The lid closes the service hatch of a cast motor cover and also carries that cover. Datum: the hatch's centre, x across, y up, in mm.

The hatch is 122 × 200 in a machined face of 152 × 242. The cover has M5 threads at (±68, ±104) and (±68, 0). Four pillars from the robot's elbow end level with that face, with M8 threads at (±50, −1) and (±50, 67).

The cover weighs about 8 kg, and its centre of mass is 180 mm in front of the lid. Allow for 3 g when the arm stops hard. A motor ends 3 mm inside the face, so nothing may stand inward.

Fitters handle the lid with bare hands, and it gets splashed. Plan for 300 a year.

Everything it touches lies in one plane, so a flat laser-cut plate does the job. At 150 × 240 mm it fills the machined face and overlaps the hatch by 14 mm at the sides and 20 mm at the ends.

Thickness follows from carrying the cover. At 3 g, 8 kg at 180 mm makes 42 N m. The end screws, 208 mm apart, take this as about 204 N. The lower ones are 103 mm from the nearest pillars, which bends the plate with 21 N m. Across the row of holes there, 121 mm of metal is left. At 4 mm thick that gives 65 MPa, well inside what 5052-H32 bears.

The six cover screws have 5.5 mm holes and the four pillar screws 9 mm, which lets the cover settle before tightening. Tumbling rounds the edges for the fitter's hands, and powder coating follows.

With the lid off, nothing fastens the cover, and its 8 kg can drop on a fitter's hands. So the lid carries a label on its outside: "This lid holds the cover. Support the cover (8 kg) before you loosen any screw, and until all are tight again." It is laminated polyester, which bears the splashes, and is stuck on after coating. At 100 × 60 mm, centred 55 mm below the hatch's centre, it clears every screw head. It only warns: the fitter still has to prop the cover for as long as the hatch is open.

CAD program (CadQuery, mm):

```python
"""Rear lid. The origin is the hatch's centre, but y points down here, against the brief's y; z = 0 lies on the cover's face."""

import cadquery as cq

ELBOW_UP = 115  # from the elbow's axis up to the middle of the four pillars
CLEAR = {3: 3.4, 4: 4.5, 5: 5.5, 6: 6.6, 8: 9, 10: 11, 12: 13.5, 16: 17.5, 20: 22}


def grid(x, y):
    return [(x, y), (-x, y), (-x, -y), (x, -y)]


PILLARS = grid(50, 34)
COVER_LID_T = 4
COVER_FACE_Z = 82
COVER_LID = (150, 240)  # a warning label, 100 x 60, goes on its outside (z = 4) at (0, 55); it is not drawn
COVER_LID_R = 14
COVER_TAPS = grid(68, 104) + [(68, 0), (-68, 0)]
LID_PILLARS = [(x, y + COVER_FACE_Z - ELBOW_UP) for x, y in PILLARS]

plate = (
    cq.Workplane("XY")
    .rect(*COVER_LID)
    .extrude(COVER_LID_T)
    .edges("|Z")
    .fillet(COVER_LID_R)
)

result = (
    plate
    .copyWorkplane(cq.Workplane("XY", origin=(0, 0, COVER_LID_T)))
    .pushPoints(COVER_TAPS)
    .hole(CLEAR[5])
    .copyWorkplane(cq.Workplane("XY", origin=(0, 0, COVER_LID_T)))
    .pushPoints(LID_PILLARS)
    .hole(CLEAR[8])
)
```
